Please design the outer half of a rolling robot's left shoe. Datum: the floor below the ankle, on the joint; x outward, y rearward, z up. Places are (y, z).

- Leg: a 7.4 mm peg at (0, 25), x 14.4 to a collar at 19.55, turns ±10° and carries 45 N. The leg's skirt leaves x 22 near z 10 and x 20 near z 33.
- Gearbox: its side is at x 8.7, with a 3.1 hole at (-23.2, 10) and a 3 mm peg at (-9, 17.5) out to x 14, both to be held. A lug tops out at z 27.4, y 11 to 17. Its belly hangs to z 1.75 from y -10.5 to 10.5; beyond, its ends round up at radius 10.25, out to y -21 and 21.
- Wheels: 24 mm, x 10.4 to 14, at (10.5, 12).
- Rollers: 10 × 8, on 2 × 18 pins centred on the joint, at (-31.6, 5) and (28, 6).
- Spring: 5 mm, stands on the joint at (18.4, 29), 2.8 N.
- Inner half: 2.3 × 8 screws at (-41.5, 7) and (26.6, 16.4), heads 2.6 inboard, sockets 4.7 × 1.

850 mm falls; 200,000 a year.

Everything in the foot is caught between two shoe halves, so each seat is drawn along the pull from the joint. The half is injection moulded in ABS with 1.5 mm walls.

The ankle boss is 5.1 mm deep. At 45 N on the 7.4 mm peg the pressure is about 1.2 MPa. A 3 mm peg enters the gearbox's hole by 3.5 mm, and a bored boss from x 11 supports the end of the gearbox's own peg. A shelf at z 27.55 lies just over the gearbox's lug and keeps it from lifting.

The sole stands 1.8 mm off the floor and rises toward the toe. Its middle is cut up to z 3.9, since gearbox and wheels reach below that. Slots leave 0.6 mm round the rollers, and blind holes hold half of each pin.

Half a cup takes the foot of the spring. Two posts with 1.95 mm pilots receive the screws, and their tips locate the other half. Stepped welts run round the outside.

The part in CadQuery (millimetres):

```python
"""Left shoe outer."""

import math
import cadquery as cq

LEFT = cq.Vector(1, 0, 0)
UP = cq.Vector(0, 0, 1)
ARC = "arc"  # marks the middle point of an arc in an outline
WALL = 1.5
DRAFT = 1.5
ANKLE_Z = 25
LINK_Y, LINK_DROP = -9, 7.5  # the gearbox's peg lies so far ahead of and below the ankle
LINK_PIVOT = (LINK_Y, ANKLE_Z - LINK_DROP)
SCREW_D = 2.3
PILOT_D = 1.95
POST_D = 4.6
SPIGOT = 1
SHOE_SCREWS = [(-41.5, 7), (26.6, 16.4)]


def level(z, u0, u1, *shape):
    """A row of a hull: its two ends on the seam, its depth, how full its sides and its crown are, its skew."""
    return (u0, z, u1, z, *shape)


def oblong(u0, v0, u1, v1):
    return [(u0, v0), (u1, v0), (u1, v1), (u0, v1)]


ANKLE_D = 7.4
ANKLE_BOSS = 10.2
ANKLE_SEAT = 14.3
ANKLE_FACE = 19.4
PRELOAD_Y, PRELOAD_Z, CUP_BORE, CUP_D, CUP_H = 18.4, 29, 5.6, 7.6, 1.4
SHOE_ROWS = [
    (0, -46, 36.5, 20.3, 0.76, 0.8, 0.14),
    (10, -44.6, 35.8, 19.9, 0.76, 0.8, 0.15),
    (17, -41.3, 33.6, 19, 0.72, 0.75, 0.18),
    (22.5, -35, 29.5, 18, 0.66, 0.68, 0.22),
    (26, -25.5, 24.2, 17.2, 0.65, 0.66, 0.22),
    (30, -15.5, 19.3, 15.6, 0.7, 0.72, 0.14),
    (33, -11, 17, 14, 0.72, 0.74, 0.12),
]
SHOE = [level(*row) for row in SHOE_ROWS]
SOLE_Z = 1.8
SHOE_TOP = [(-40, 29), (-14.2, 29), (-13.2, 25), (-10, 25), (-9, 26), (-4.5, 26), (-4, 29), (40, 29), (40, 40), (-40, 40)]
TOE_SPRING = [(-60, 4.4), (-29, SOLE_Z)]
SOLE = [(-60, -4), *TOE_SPRING, (-17.6, SOLE_Z), (-17.4, 3.9), (20.4, 3.9), (20.6, SOLE_Z), (45, SOLE_Z), (45, -4)]
HEEL_SHELF = oblong(12.2, 27.55, 32, 30)  # lies just over the gearbox's lug
WELTS = [
    (0.7, [(-58, 18.2), (-29, 17), (-26, 13.4), (-12, 12.6), (-8, 15.4), (13, 15.4), (19, 18.5), (44, 19.8)]),
    (1.15, [(-58, 14.2), (-30, 13), (-27, 9.6), (-10, 8.4), (-7, 10.6), (13, 10.6), (20, 12.4), (44, 12.8)]),
    (1.55, [(-58, 8.4), (-29, 5.8), (-16, 5.2), (44, 5.2)]),
]
ROLLER_D, ROLLER_W, HEEL_LIFT = 10, 8, 1  # the heel roller clears the floor, so that the tyres keep their load
TOE_ROLLER, HEEL_ROLLER = (-31.6, ROLLER_D / 2), (28, ROLLER_D / 2 + HEEL_LIFT)
PIN_D = 2
PIN_L = 18
CASE_OUT = 8.7
CASE_LUG, LINK_PEG_D = (-23.2, 10), 3
LINK_T = 2


def tan(degrees):
    return math.tan(math.radians(degrees))


def spot(u, v, w=0):
    """The point w to the left of (u, v) on the seam."""
    return cq.Vector(w, u, v)


def eased(rows, trim, count):
    """Rows at even steps, on curves that pass through the given ones and never overshoot them."""
    steps = [max(math.dist(a[:2], b[:2]), math.dist(a[2:4], b[2:4]), abs(a[4] - b[4])) for a, b in zip(rows, rows[1:])]
    rates = [[(v - u) / h for u, v in zip(a, b)] for a, b, h in zip(rows, rows[1:], steps)]
    slopes = [
        rates[0],
        *([2 * p * q / (p + q) if p * q > 0 else 0 for p, q in zip(a, b)] for a, b in zip(rates, rates[1:])),
        rates[-1],
    ]
    run, out = [sum(steps[:k]) for k in range(len(steps) + 1)], []
    for i in range(count):
        s = trim[0] + i * (run[-1] - sum(trim)) / (count - 1)
        k = min(max(sum(r <= s for r in run) - 1, 0), len(steps) - 1)
        t, h = (s - run[k]) / steps[k], steps[k]
        out.append([
            (1 + 2 * t) * (1 - t) ** 2 * a + t * (1 - t) ** 2 * h * p + t * t * (3 - 2 * t) * b + t * t * (t - 1) * h * q
            for a, b, p, q in zip(rows[k], rows[k + 1], slopes[k], slopes[k + 1])
        ])
    return out


def arch(a, b, top, side, crown, skew, lean):
    """One section of a hull: from a over top to b, and straight back along the seam."""
    mid, half = (a + b) * 0.5, (b - a) * 0.5
    rise = top - mid
    draft = min(lean * side * rise.Length / half.Length, 0.5 * (1 - crown - skew))
    flanks = [
        [mid + half * (s * u) + rise * w for u, w in ((1, 0), (1 - draft, side + s * skew), (crown + s * skew, 1), (0, 1))]
        for s in (-1, 1)
    ]

    def at(f, t):
        return f[0] * (1 - t) ** 3 + f[1] * (3 * t * (1 - t) ** 2) + f[2] * (3 * t * t * (1 - t)) + f[3] * t**3

    points = [at(flanks[0], k / 3) for k in range(4)] + [at(flanks[1], k / 3) for k in (2, 1, 0)]
    curve = cq.Edge.makeSpline(
        points, tangents=[flanks[0][1] - a, b - flanks[1][1]], parameters=list(range(7)), scale=False
    )
    return cq.Wire.assembleEdges([curve, cq.Edge.makeLine(b, a)])


def is_flat(face):
    centre, normal = face.Center(), face.normalAt()
    return all(abs((e.positionAt(t) - centre).dot(normal)) < 1e-5 for e in face.Edges() for t in (0, 0.5, 1))


def lofted(sections, ruled=False):
    """A loft whose flat faces are true planes."""
    faces = cq.Solid.makeLoft(sections, ruled).Faces()
    faces = [cq.Face.makeFromWires(face.outerWire()) if is_flat(face) else face for face in faces]
    return cq.Workplane(obj=cq.Solid.makeSolid(cq.Shell.makeShell(faces)))


def hull(rows, inset=0.0, past=0.0):
    """A smooth half body that stands on the seam, drafted all round. inset shrinks it (a room) or grows it (a raised panel); past carries it through the seam."""
    count = 2 * len(rows)
    square = [
        (spot(*p[2:4]) - spot(*p[:2])).normalized().cross((spot(*q[:2]) - spot(*p[:2])).normalized()).Length
        for p, q in (rows[:2], rows[:-3:-1])
    ]
    rows = eased(rows, [max(inset, 0) * e * e for e in square], count)
    rails = [[spot(*r[:2]), spot(*r[2:4]), spot((r[0] + r[2]) / 2, (r[1] + r[3]) / 2, r[4])] for r in rows]
    across = cq.Vector(0, 1, 0)
    sections = []
    for k, (row, (a, b, top)) in enumerate(zip(rows, rails)):
        ways = [(q - p).normalized() for p, q in zip(rails[max(k - 1, 0)], rails[min(k + 1, count - 1)])]
        ways[2] = (ways[2] - across * ways[2].dot(across)).normalized()
        top = top + UP * (row[4] * tan(DRAFT) * (1 - 2 * k / (count - 1)))
        a, b, top = (
            p + (toward - way * toward.dot(way)).normalized() * inset
            for p, toward, way in zip((a, b, top), (across, across * -1, LEFT * -1), ways)
        )
        rise = top - (a + b) * 0.5
        sink = rise * (past / rise.x)
        steep = 1 / max(min(abs(way.dot(UP)) for way in ways[:2]), 0.3)
        sections.append(arch(a - sink, b - sink, top, *row[5:], tan(DRAFT) * steep))
    return lofted(sections)


def closed_wire(outline, points):
    """Lines through the points, and arcs where their outline marks them."""
    edges = []
    for k, p in enumerate(outline):
        after = (k + 1) % len(outline)
        if ARC in p:
            edges.append(cq.Edge.makeThreePointArc(points[k - 1], points[k], points[after]))
        elif ARC not in outline[after]:
            edges.append(cq.Edge.makeLine(points[k], points[after]))
    return cq.Wire.assembleEdges(edges)


def ring(outline, w, grow=0.0):
    """An outline of lines and arcs at the depth w, grown all round."""
    flat = [complex(*p[:2]) for p in outline]
    sense = math.copysign(1, sum((p.conjugate() * q).imag for p, q in zip(flat, flat[1:] + flat[:1])))
    points = []
    for p, q, r in zip(flat[-1:] + flat, flat, flat[1:] + flat[:1]):
        m, n = (e / abs(e) * -1j * sense for e in (q - p, r - q))
        q += (m + n) * grow / max(1 + (m.conjugate() * n).real, 0.3)
        points.append(spot(q.real, q.imag, w))
    return closed_wire(outline, points)


def prism(outline, start=-2, end=38, draft=0.7, true_at=18):
    """An outline drawn to the left. It narrows by draft, and has its true size at the depth true_at."""
    return lofted([ring(outline, w, (true_at - w) * tan(draft)) for w in (start, end)], ruled=True)


def rib(outline, start=-2, end=38):
    """A rib or pad inside a shell: true at its free end, thicker toward the wall."""
    return prism(outline, start, end, draft=-0.6, true_at=start)


def rod(u, v, d, start, end, draft=0.0):
    """A pin, boss or hole across the seam, d across at its start, widening by draft."""
    length, along = abs(end - start), LEFT * math.copysign(1, end - start)
    if draft:
        solid = cq.Solid.makeCone(d / 2, d / 2 + length * tan(draft), length, spot(u, v, start), along)
    else:
        solid = cq.Solid.makeCylinder(d / 2, length, spot(u, v, start), along)
    return cq.Workplane(obj=solid)


def pilot(u, v, start, end):
    """The cored hole that a tapping screw cuts its thread in."""
    return rod(u, v, PILOT_D, start, end, -0.55)


def post(u, v, start):
    return rod(u, v, POST_D, start, 36, 0.6).cut(pilot(u, v, start - 0.5, start + 17))


def mouth(u, v, d, at, into, size):
    """The lead-in of a hole of the diameter d, which starts at that depth and goes on into (1 or -1) the piece."""
    return rod(u, v, d - 0.2, at + into * (size + 0.1), at - into * 0.05, 45)


def relief(rows, rise, outline):
    """A panel that stands proud of a hull."""
    return hull(rows, -rise).intersect(prism(outline, draft=0.6))


def spigot(u, v):
    """The tip of a post, which enters the well of the other half and locates it."""
    return rod(u, v, POST_D - 0.1, -SPIGOT, 0.5, 0.6).cut(rod(u, v, SCREW_D, -2, 1))


def shoe_skin():
    """The outer half of the left shoe."""
    skin = hull(SHOE)
    for rise, line in WELTS:
        skin = skin.union(relief(SHOE, rise, [*line, (line[-1][0], 0.8 + rise / 4), (line[0][0], 0.8 + rise / 4)]))
    return skin


def shoe_room(inset=WALL, draft=0.6):
    floor = [(y, z + inset) for y, z in (*TOE_SPRING, (45, SOLE_Z))]
    return hull(SHOE, inset, past=1).intersect(prism([*floor, (45, 40), (-60, 40)], draft=draft, true_at=9))


def roller_slot(y, z):
    r = ROLLER_D / 2 + 0.6
    return prism(oblong(y - r, 0.5, y + r, z + r), -1, ROLLER_W / 2 + 0.25, draft=3, true_at=ROLLER_W / 2)


def shoe_half():
    """The half with the posts."""
    (toe_y, toe_z), (heel_y, heel_z) = SHOE_SCREWS
    boss = rod(0, ANKLE_Z, ANKLE_BOSS, ANKLE_FACE, ANKLE_SEAT, 0.55)

    room = shoe_room()
    for u, v in SHOE_SCREWS:
        room = room.cut(post(u, v, -2))
    room = (
        room.cut(rib(oblong(toe_y - 1.7, SOLE_Z, toe_y + 1.7, toe_z - 1.35)))
        .cut(rib(oblong(heel_y + 1.35, heel_z - 0.6, 40, heel_z + 0.6)))
        .cut(rib(HEEL_SHELF))
        .cut(boss)
        .cut(
            rod(*LINK_PIVOT, LINK_PEG_D + 2.6, CASE_OUT + LINK_T + 0.3, 30, 0.6)
            .cut(rod(*LINK_PIVOT, LINK_PEG_D + 0.12, 9, 30, -0.55))
        )
        .cut(rod(*CASE_LUG, 4.2, CASE_OUT + 0.05, 30, 0.6))
        .cut(rod(*CASE_LUG, LINK_PEG_D, CASE_OUT - 3.5, CASE_OUT + 1, 0.55))
    )
    for y, z in (TOE_ROLLER, HEEL_ROLLER):
        pad = [(y - 2.3, 2), (y + 2.3, 2), (y + 2.3, z), (y, z + 2.3, ARC), (y - 2.3, z)]
        room = room.cut(rib(pad, ROLLER_W / 2))

    cup = (
        cq.Workplane("XY", origin=(0, PRELOAD_Y, PRELOAD_Z - 1.2))
        .moveTo(0, -CUP_D / 2)
        .threePointArc((CUP_D / 2, 0), (0, CUP_D / 2))
        .close()
        .extrude(CUP_H + 1.2)
    )
    cup_bore = cq.Workplane("XY", origin=(0, PRELOAD_Y, PRELOAD_Z)).circle(CUP_BORE / 2).extrude(3)

    shoe = (
        shoe_skin()
        .union(boss)
        .cut(room)
        .cut(prism(SOLE, draft=-0.6, true_at=0))
        .cut(prism(SHOE_TOP, draft=-0.6).cut(boss))
        .union(cup)
    )
    for y, z in (TOE_ROLLER, HEEL_ROLLER):
        shoe = shoe.cut(roller_slot(y, z)).cut(rod(y, z, PIN_D + 0.02, PIN_L / 2 + 0.2, 0, 0.55))
    shoe = (
        shoe.cut(rod(0, ANKLE_Z, ANKLE_D + 0.2, ANKLE_SEAT - 0.5, 30, 0.55))
        .cut(mouth(0, ANKLE_Z, ANKLE_D + 0.3, ANKLE_FACE, -1, 0.3))
        .cut(cup_bore)
    )
    for u, v in SHOE_SCREWS:
        shoe = shoe.union(spigot(u, v))
    return shoe


result = shoe_half()
```
